The robot's only button sits in its top and should glow from within. Two lamps and a small push switch are on a board below.

Datum: the top of the switch's plunger, at rest. The plunger is 3.5 mm across, moves 0.25 mm and needs 1.6 N. The switch's body is 1.5 mm below the datum. The outer shell's underside is at 3 mm and its outer face at 6 mm, with a round hole of 13.5 mm. The board is fitted from inside, after the button.

The button should end flush, must not fall out when the robot is turned over, and must never hold the switch down by itself. Users press anywhere on it. Quantity: 60,000 a year.

It has to pass light and stand years of pressing, so it is moulded in translucent polycarbonate.

The cap is 13 mm across and leaves 0.25 mm all round in the hole. It is 6 mm high from the plunger to its face, so it ends flush with the shell. Its top edge is rounded to 0.8 mm.

Below, the cap is hollow, with a 1.8 mm face and a 1.5 mm skirt, so light reaches the face through little plastic. A 3 mm stem in the middle rests on the plunger.

A flange 16 mm across is wider than the hole and keeps the button in. Its upper side is at 2.6 mm, 0.4 mm below the shell, so the shell never presses the button onto the switch. Its lower side is at 1.4 mm, clear of the switch's body through the whole stroke.

The model, in build123d:

```python
"""Start button. Its origin lies on the tactile switch."""

from build123d import *

O = (0, 0)
WALL = 3
PCB = 1.6
HEIGHT = 76
BUTTON_D = 13
BUTTON_BOARD_Z = 63.4
TACT_H = 5
BUTTON_PLAY = 0.4


def outline(points):
    """A polygon; a third number rounds that corner."""
    with BuildSketch() as sketch:
        Polygon(*[p[:2] for p in points], align=None)
        for x, y, r in (p for p in points if len(p) > 2 and p[2] > 0):
            fillet(sketch.vertices().sort_by_distance((x, y, 0))[0], r)
    return sketch.sketch


def turned(profile, at=O):
    """A closed profile (r, z) revolved about an upright axis."""
    with BuildPart() as body:
        revolve(Plane.XZ * outline(profile), Axis.Z)
    return body.part.moved(Location((*at[:2], 0)))


top, r = HEIGHT - BUTTON_BOARD_Z - PCB - TACT_H, BUTTON_D / 2
under = top - WALL - BUTTON_PLAY
with BuildPart() as button:
    add(turned([(0, 0), (1.5, 0), (1.6, top - 1.8), (r - 1.6, top - 1.8), (r - 1.5, under - 1.2), (r + 1.5, under - 1.2), (r + 1.5, under), (r, under), (r, top, 0.8), (0, top)]))

result = button.part
```
